This part closes one end of a robot gripper's vacuum body and carries the air ejector inside. Datum: body end plane; x from the centre, z from the underside.

- Body: 130 × 50 mm; chamber x ±54.5, z 9 to 38.5, which also rises to z 46 within x ±31 and dips to z 4 between the floor ribs, at x ±10.5 to ±34; M5 threads at x ±60, z 6.5 and 36.5.
- Nuts 20 mm wide must slide into top slots at x 35 to 56, floor z 42.5. Heads of G1/8 plugs then keep them in.
- Ejector end face: 100 × 20 mm, centred at z 25. Supply at x 0; 12 mm exhausts at x ±17 and ±38; M5 threads at x ±27.5; 3 mm dowels at x ±7, z 18, 5 mm proud.
- Supply: 6 bar, G1/4 from above. Two G1/8 ports must reach the chamber.
- Chamber: -75 kPa to +1 bar.
- At most 25 mm outside the body.
- 300 a year.

Ports, exhausts and seals meet here from three directions, so I mill the cap from 6061-T6; 300 a year would not repay a casting die.

It is 19 mm thick. A 3 mm spigot with 0.4 mm of play pilots it in the chamber. Round the spigot, a 1.6 mm recess takes a 2 mm gasket, so the rim seats on metal. Steps at z 41.5, 1 mm under the slot floors, let the nuts in and carry the G1/8 ports.

The ejector seats on the spigot's face. Grooves 1.2 mm deep take 1.5 mm O-rings round the supply and round each pair of exhausts with its screw. Outside, each pair opens into a 5 mm deep pocket that also sinks the screw head.

The G1/8 holes stop about 0.9 mm from the exhausts, which leaves 7.7 mm of full thread. A 3 mm passage from the floor of each leads to the inner face, where a shallow groove carries it out past the ejector's edge.

CAD program (build123d, mm):

```python
"""Exhaust cap."""

import math
from build123d import *

WIDTH = 130
HEIGHT = 50
TOP_WIDTH, SHOULDER_Z = 121, 33  # the shoulders curve in from this height
CAP_T = 19
EDGE = 0.3  # broken edges
POINT = 0.5 / math.tan(math.radians(59))  # height of a drill's point over its diameter
G14, G18 = (13.157, 1.337, 11.8), (9.728, 0.907, 8.8)  # G1/4 and G1/8, ISO 228
CLEAR_M5 = 5.5
PORT_LEAD = 0.2  # mouth of a thread that an O-ring seals round
WALL = 4
SLOT_DEPTH = 7.5
ROOM_X, ROOM_TOP = 54.5, HEIGHT - SLOT_DEPTH - WALL  # vacuum chamber
RIB_H = 9
SCREW_X, SCREW_Z = 60, (6.5, 36.5)
SCREWS = [(side * SCREW_X, z) for side in (-1, 1) for z in SCREW_Z]
CORD, SQUEEZED = 1.5, 1.2  # all O-rings, free and fitted
GROOVE_W, GROOVE_LAND = 2, 1  # their grooves, and the wall between a groove and the opening that it seals
STEP_IN, STEP_OUT, STEP_Z = 34.5, 57, 41.5
NOTCH_W, NOTCH_DEPTH = 10, 7
PORT_Y, PORT_MOUTH = 9, 0.4
PORT_TAP, PORT_DEPTH = 18, 29
PLUG_X = (STEP_IN + STEP_OUT) / 2
PLUG_RING = 9.5
SHORT_PORT = (9.1, 10.5)  # exhaust cap, just over the exhausts: 7.7, for a plug, or an 8 mm stud on its 1 mm DIN 7603 ring
SENSE_X, SENSE_Z, SENSE_D = 48.5, 20, 3  # from each G1/8 port to the vacuum chamber
SENSE_WAY_W, SENSE_WAY_DEPTH = 4, 1.5  # leads that hole out past the ejector
POCKET_X, POCKET_DEPTH, AXIS_Z = 27.5, 5, HEIGHT / 2
EXHAUST_D, CHAIN_PITCH = 12, 21
CHAINS = [side * POCKET_X + k * CHAIN_PITCH / 2 for side in (-1, 1) for k in (-1, 1)]
SUPPLY_D = 6  # from the G1/4 port to the inner face
PLAY = 0.4  # round the spigot and round the gaskets
SPIGOT_H, SPIGOT_R, SPIGOT_LEAD = 3, 6, 2  # pilots the cap in the body, and lifts the ejector off the ribs
SENSE_DOWN, SENSE_IN = STEP_Z - SENSE_Z + 2, CAP_T + SPIGOT_H - PORT_Y + 2
RECESS_DEPTH = 1.6
RECESS_X, RECESS_RIM, RECESS_TOP, CORNER_R = 63.2, 1.2, 42.6, 3.5
EJECTOR_Y = CAP_T + SPIGOT_H
DOWEL_L = 10
DOWEL_IN = 5
DOWEL_HOLE = 3.2
DOWEL_ROOM = DOWEL_L - DOWEL_IN + 1
DOWELS = [(side * 7, -7) for side in (-1, 1)]
SUPPLY_RING = PLUG_RING
MOUTH_RING = 16
SUPPLY_GROOVE, MOUTH_GROOVE = ((bore + 2 * CORD, bore + 2 * CORD, bore / 2 + CORD) for bore in (SUPPLY_RING, MOUTH_RING))
GROOVE_OUT = GROOVE_LAND + GROOVE_W
EXHAUST_GROOVE = (CHAIN_PITCH + EXHAUST_D + 2 * GROOVE_OUT, EXHAUST_D + 2 * GROOVE_OUT, EXHAUST_D / 2 + GROOVE_OUT)
DOWN = (Align.CENTER, Align.CENTER, Align.MAX)
ON_BASE = (Align.CENTER, Align.MIN)


def facing(way, points):
    return [Plane(origin=point, z_dir=way) for point in points]


def across(y):
    """The plane across the body at y: x as it is, and z upward."""
    return Plane.XZ.offset(-y)


def hole(places, d, depth, point=False, mouth=0):
    """A hole under each place, flat or with a drill's point, with a 45 degree mouth."""
    with Locations(*places):
        Cylinder(d / 2, depth, align=DOWN, mode=Mode.SUBTRACT)
        if mouth:
            Cone(d / 2, d / 2 + mouth, mouth, align=DOWN, mode=Mode.SUBTRACT)
        if point:
            with Locations((0, 0, -depth)):
                Cone(0, d / 2, d * POINT, align=DOWN, mode=Mode.SUBTRACT)


def oblong(size, inset=0):
    """A circle, a slot or a rounded rectangle, from its width, length and corner."""
    w, h, r = size
    with BuildSketch() as shape:
        if w == h == 2 * r:
            Circle(r - inset)
        elif h == 2 * r:
            SlotOverall(w - 2 * inset, h - 2 * inset)
        else:
            RectangleRounded(w - 2 * inset, h - 2 * inset, r - inset)
    return shape.sketch


def face_grooves(face, spots, size):
    """An O-ring groove round each spot of an outer face."""
    with BuildSketch(face) as grooves:
        with Locations(*spots):
            add(oblong(size))
            add(oblong(size, GROOVE_W), mode=Mode.SUBTRACT)
    extrude(grooves.sketch, SQUEEZED, both=True, mode=Mode.SUBTRACT)


def outline():
    """The section that body and caps share."""
    with BuildSketch() as section:
        with BuildLine():
            Polyline((0, 0), (WIDTH / 2, 0), (WIDTH / 2, SHOULDER_Z))
            TangentArc((WIDTH / 2, SHOULDER_Z), (TOP_WIDTH / 2, HEIGHT), tangent=(0, 1))
            Line((TOP_WIDTH / 2, HEIGHT), (0, HEIGHT))
            mirror(about=Plane.YZ)
        make_face()
    return section.sketch


def spigot_outline(grow=0):
    with BuildSketch() as spigot:
        with Locations((0, (RIB_H + ROOM_TOP) / 2)):
            RectangleRounded(2 * (ROOM_X - PLAY + grow), ROOM_TOP - RIB_H - 2 * (PLAY - grow), SPIGOT_R + grow)
    return spigot.sketch


def recess_outline(shrink=0):
    with BuildSketch() as recess:
        with Locations((0, RECESS_RIM + shrink)):
            RectangleRounded(2 * (RECESS_X - shrink), RECESS_TOP - RECESS_RIM - 2 * shrink, CORNER_R - shrink, align=ON_BASE)
            Rectangle(2 * (STEP_IN - shrink), HEIGHT - 2 * (RECESS_RIM + shrink), align=ON_BASE)
    return recess.sketch


def corner_notches(width):
    """Slots from the four screws out through the sides."""
    with BuildSketch() as notches:
        with Locations(*[(x + math.copysign(NOTCH_W / 2, x), z) for x, z in SCREWS]):
            SlotCenterToCenter(NOTCH_W, width)
    return notches.sketch


def stepped_outline():
    """The steps let the nuts slide in before the plugs are fitted."""
    with BuildSketch() as section:
        add(outline())
        with Locations((-PLUG_X, STEP_Z), (PLUG_X, STEP_Z)):
            Rectangle(STEP_OUT - STEP_IN, HEIGHT, align=ON_BASE, mode=Mode.SUBTRACT)
    return section.sketch


def cap_blank(plug_tap, plug_depth):
    """The cap before its exhausts, dowel holes and O-ring grooves are cut. The outer face lies at y = 0, the body's end plane at y = 19."""
    with BuildPart() as cap:
        extrude(across(0) * stepped_outline(), CAP_T, dir=(0, 1, 0))
        extrude(across(0) * corner_notches(NOTCH_W), NOTCH_DEPTH, dir=(0, 1, 0), mode=Mode.SUBTRACT)
        chamfer(cap.faces().sort_by(Axis.Y)[0].edges(), EDGE)
        # The gasket lies in a recess, so that the rim seats on the body
        extrude(across(CAP_T) * recess_outline(), RECESS_DEPTH, dir=(0, -1, 0), mode=Mode.SUBTRACT)
        extrude(across(CAP_T - RECESS_DEPTH) * spigot_outline(), RECESS_DEPTH + SPIGOT_H, dir=(0, 1, 0))
        chamfer(cap.faces().sort_by(Axis.Y)[-1].edges(), SPIGOT_LEAD)
        hole(facing((0, 1, 0), [(x, CAP_T, z) for x, z in SCREWS]), CLEAR_M5, CAP_T)
        # G1/4 air port, and its way to the inner face
        port = facing((0, 0, 1), [(0, PORT_Y, HEIGHT)])
        hole(port, G14[2], PORT_DEPTH, point=True)
        hole(port, G14[0], PORT_TAP, mouth=PORT_MOUTH)
        hole(facing((0, 1, 0), [(0, EJECTOR_Y, AXIS_Z)]), SUPPLY_D, EJECTOR_Y - PORT_Y)
        # G1/8 ports for a plug or an 8 mm stud; a gauge's 10 mm stud is too long
        for side in (-1, 1):
            plug = facing((0, 0, 1), [(side * PLUG_X, PORT_Y, STEP_Z)])
            hole(plug, G18[2], plug_depth)
            hole(plug, G18[0], plug_tap, mouth=PORT_LEAD)
            hole(facing((0, 0, 1), [(side * SENSE_X, PORT_Y, STEP_Z)]), SENSE_D, SENSE_DOWN, point=True)
            hole(facing((0, 1, 0), [(side * SENSE_X, EJECTOR_Y, SENSE_Z)]), SENSE_D, SENSE_IN, point=True)
    return cap.part


with BuildPart() as cap:
    add(cap_blank(*SHORT_PORT))
    with BuildSketch(across(0)):
        with Locations((-POCKET_X, AXIS_Z), (POCKET_X, AXIS_Z)):
            SlotCenterToCenter(CHAIN_PITCH, EXHAUST_D)
    extrude(amount=-POCKET_DEPTH, mode=Mode.SUBTRACT)
    chamfer([e for wire in cap.faces().sort_by(Axis.Y)[0].inner_wires() for e in wire.edges()], EDGE)
    hole(facing((0, -1, 0), [(x, 0, AXIS_Z) for x in CHAINS]), EXHAUST_D, EJECTOR_Y)
    hole(facing((0, -1, 0), [(side * POCKET_X, 0, AXIS_Z) for side in (-1, 1)]), CLEAR_M5, EJECTOR_Y)
    hole(facing((0, 1, 0), [(x, EJECTOR_Y, AXIS_Z + z) for x, z in DOWELS]), DOWEL_HOLE, DOWEL_ROOM, point=True, mouth=EDGE)
    with BuildSketch(across(EJECTOR_Y)):
        with Locations(*[(side * (SENSE_X + ROOM_X) / 2, SENSE_Z) for side in (-1, 1)]):
            SlotCenterToCenter(ROOM_X - SENSE_X, SENSE_WAY_W)
    extrude(amount=SENSE_WAY_DEPTH, mode=Mode.SUBTRACT)
    # An O-ring round the supply, and one round each pair of exhausts with its screw
    face_grooves(across(EJECTOR_Y), [(0, AXIS_Z)], SUPPLY_GROOVE)
    face_grooves(across(EJECTOR_Y), [(-POCKET_X, AXIS_Z), (POCKET_X, AXIS_Z)], EXHAUST_GROOVE)

result = cap.part
```
